Design one side of the flat case that holds a deadbolt's crank. A flat cover, 1.2 mm thick, lies parallel, 6.8 mm away, and the two must be joined for good at the end far from the bolt. Origin: the middle of the 54 mm door bore; x runs away from the door's edge, y up.

- Crank journal: 8.45 mm, at (0, -6.3), pressing with 395 N, mostly along +x.
- Two M5 screws cross at (±11.75, -3) and may share that push.
- A slider's lug, 3.6 long and 2.5 high, centred on y = 2.35, moves from x = 3.9 to -21.9. The case must stop it at the 3.9 end.
- Leaf spring: an ear of 2 x 0.5 section pivots at (-22.4, -7.7). The 3.2 wide tail, 0.3 mm from the cover, slides through the far end with its underside at y = -8.7.
- Towards the bolt, a sleeve's 0.8 end wall starts at x = -25.5, open up to y = ±6.3. The case is fixed there for good.

It enters through a 25.4 mm bore centred on y = 0, midway between the side and the cover. Greased; 200,000 a year.

All the interfaces lie in one plane apart from the far end, so this is a stamping with one bend, in 1.2 mm S355 steel, zinc plated. On that thickness the journal's 395 N gives 39 MPa.

The side is 21.2 mm high. Round the 8.6 mm bearing hole it swells downward to keep 1.2 mm of metal, and still passes the door's bore. The screw passages are 5.3 mm, close enough for the screws to take a share of the push. The lug's slot is 2.7 mm high, and its rear end is the stop. That leaves 1.35 mm between the slot and the passage below it, but the screw pushes along this strip, not into it.

A 2.2 mm hole takes the spring's ear. At x = 20.5 the plate bends up into an end flange that sets the 6.8 mm gap. The flange has a slot for the spring's tail and a 4 mm tenon, which passes through the cover and is staked. Two tongues at the other end go through the sleeve's wall and are spread behind it.

The model, in FreeCAD:

```python
"""Case half. z runs from its outer face towards the cover."""

from math import acos, asin, cos, degrees, radians, sin, tan

import FreeCAD as App
import Part
from FreeCAD import Vector


def polar(r, angle):
    return r * cos(radians(angle)), r * sin(radians(angle))


DROP = 6.3  # plug, hub and thumbturn lie this far below the middle
SCREWS = [(side * 23.5 / 2, -3) for side in (-1, 1)]
PLAY = 0.2  # between stamped or cast faces that run on each other
SLEEVE_T = 0.8
SLEEVE_X = -25.5
CASE_T, CASE_GAP, CASE_Y, CASE_END, CASE_BEND, FLANGE_TOP = 1.2, 6.8, 10.6, 20.5, 1, 4
PASSAGE_D = 5.3  # ISO 273 fine, so that the through screws share a push on the bolt with the sleeve
TONGUE_Y, TONGUE_STOCK, TENON_Y, TENON_W, TENON_STOCK = (3.1, 6.2), 1.6, -1.5, 4, 1
HALF_END = CASE_END - CASE_BEND - CASE_T / 2
CRANK_R, ARM_ANGLE, TURN = 17.5, 44, 104  # the last 3 degrees take crank and links past centre: the deadlock
HUB_HOLE = 8.6
CAM_R = 5
CAM_TIP = 2.5
OVERRUN = 2
CAM_FLANK = TURN / 2 + OVERRUN
LINK_L = 7.5
PIVOT_Y = 8


def linkage(turn):
    """The x of the actuator's pivot, with the hub turned so far."""
    x, y = polar(CRANK_R, ARM_ANGLE + turn)
    angle = degrees(asin((y - DROP - PIVOT_Y) / LINK_L))
    return x - polar(LINK_L, angle)[0]


PIVOT_X, THROWN_X = linkage(0), linkage(TURN)
THROW = PIVOT_X - THROWN_X
GUIDE = (PIVOT_X - 3.3, PIVOT_X + 0.3, 1.1, 3.6)  # a lug on each side of the actuator
GUIDE_SLOT = (GUIDE[0] - THROW - 0.3, GUIDE[1], GUIDE[2] - PLAY / 2, GUIDE[3] + PLAY / 2)  # its rear end stops the bolt drawn in
LEAF_T, LEAF_W, LEAF_TAIL, LEAF_FLAT, LEAF_ARM, LEAF_ANGLE = 0.5, 6.2, 3.2, 7.5, 16.5, 14
LEAF_EAR = 2
LEAF_HOLE = 2.2
LEAF_LOW = -DROP - (CAM_R - CAM_TIP) / cos(radians(CAM_FLANK)) * cos(radians(TURN / 2)) - CAM_TIP - LEAF_T
LEAF_RUN, LEAF_RISE = polar(LEAF_ARM, LEAF_ANGLE)
EAR_X, EAR_Y = polar(LEAF_HOLE / 2, degrees(acos(LEAF_EAR / LEAF_HOLE)) - LEAF_ANGLE)
LEAF_PIVOT = (-LEAF_FLAT - LEAF_RUN + EAR_X, LEAF_LOW + LEAF_RISE + EAR_Y)
SILL_Y, LEAF_SLOT_Z = LEAF_LOW + (CASE_END - LEAF_FLAT) * tan(radians(LEAF_ANGLE)), CASE_T + (CASE_GAP + LEAF_W - PLAY) / 2 - LEAF_TAIL


def span(x0, x1, y0, y1, z=0):
    """A rectangular piece of the case's sheet."""
    return Part.makeBox(x1 - x0, y1 - y0, CASE_T, Vector(x0, y0, z))


def disc(x, y, d):
    """A round piece of the case's sheet."""
    return Part.makeCylinder(d / 2, CASE_T, Vector(x, y, 0))


def uprights(shape):
    """The straight edges along z."""
    return [e for e in shape.Edges if e.BoundBox.XLength < 1e-3 and e.BoundBox.YLength < 1e-3]


def tongues(root, length, z):
    """The two tongues on a side of the case"""
    tip = SLEEVE_X - SLEEVE_T - length
    y0, y1 = TONGUE_Y
    return [span(tip, root, -y1, -y0, z), span(tip, root, y0, y1, z)]


staked = True

spread = 2 if staked else 1

# a side of the case: the hub's bearing, two screw passages, the actuator's slot and a hole for the leaf spring's ear
case = span(SLEEVE_X, HALF_END, -CASE_Y, CASE_Y)
case = case.makeFillet(0.6, [e for e in uprights(case) if e.CenterOfMass.x < SLEEVE_X + 0.01])
case = case.makeFillet(2, [e for e in uprights(case) if e.CenterOfMass.x > HALF_END - 0.01 and e.CenterOfMass.y > 0])
case = case.multiFuse(
    tongues(SLEEVE_X, TONGUE_STOCK / spread, 0) + [disc(0, -DROP, HUB_HOLE + 2 * CASE_T)]
)
guide_slot = span(*GUIDE_SLOT)
guide_slot = guide_slot.makeFillet(0.5, uprights(guide_slot))
case = case.cut(disc(0, -DROP, HUB_HOLE))
for x, y in SCREWS:
    case = case.cut(disc(x, y, PASSAGE_D))
case = case.cut(disc(*LEAF_PIVOT, LEAF_HOLE)).cut(guide_slot)


# end flange, with a slot for the leaf spring and a tenon
def flange_point(x, z):
    return Vector(x, FLANGE_TOP, z)


bend_x, bend_z = CASE_END - CASE_BEND, CASE_T + CASE_BEND
outer_x, outer_z = polar(CASE_BEND + CASE_T, -45)
inner_x, inner_z = polar(CASE_BEND, -45)
p1 = flange_point(CASE_END - 2, 0)
p2 = flange_point(bend_x, 0)
p3 = flange_point(CASE_END + CASE_T, bend_z)
p4 = flange_point(CASE_END + CASE_T, CASE_T + CASE_GAP)
p5 = flange_point(CASE_END, CASE_T + CASE_GAP)
p6 = flange_point(CASE_END, bend_z)
p7 = flange_point(bend_x, CASE_T)
p8 = flange_point(CASE_END - 2, CASE_T)
profile = Part.Wire([
    Part.LineSegment(p1, p2).toShape(),
    Part.Arc(p2, flange_point(bend_x + outer_x, bend_z + outer_z), p3).toShape(),
    Part.LineSegment(p3, p4).toShape(),
    Part.LineSegment(p4, p5).toShape(),
    Part.LineSegment(p5, p6).toShape(),
    Part.Arc(p6, flange_point(bend_x + inner_x, bend_z + inner_z), p7).toShape(),
    Part.LineSegment(p7, p8).toShape(),
    Part.LineSegment(p8, p1).toShape(),
])
flange = Part.Face(profile).extrude(Vector(0, -(FLANGE_TOP + CASE_Y), 0))
leaf_slot = Part.makeBox(CASE_T, CASE_T, CASE_GAP, Vector(CASE_END, SILL_Y, LEAF_SLOT_Z))
tenon = Part.makeBox(
    CASE_T, TENON_W, CASE_T,
    Vector(CASE_END, TENON_Y - TENON_W / 2, CASE_T + CASE_GAP),
)
tenon_head = Part.makeBox(
    CASE_T * spread, TENON_W, TENON_STOCK / spread,
    Vector(CASE_END + CASE_T / 2 - CASE_T * spread / 2, TENON_Y - TENON_W / 2, 2 * CASE_T + CASE_GAP),
)
case = case.fuse(flange).cut(leaf_slot).multiFuse([tenon, tenon_head])

if staked:
    # the ends of the tongues, spread outward inside the sleeve
    case = case.multiFuse(tongues(SLEEVE_X - SLEEVE_T, TONGUE_STOCK / 2, -CASE_T))

# a lead at the tips of the tongues
case = case.removeSplitter()
case = case.makeFillet(0.6, [e for e in uprights(case) if e.CenterOfMass.x < SLEEVE_X - SLEEVE_T - 0.01])

result = case
Part.show(result)
```
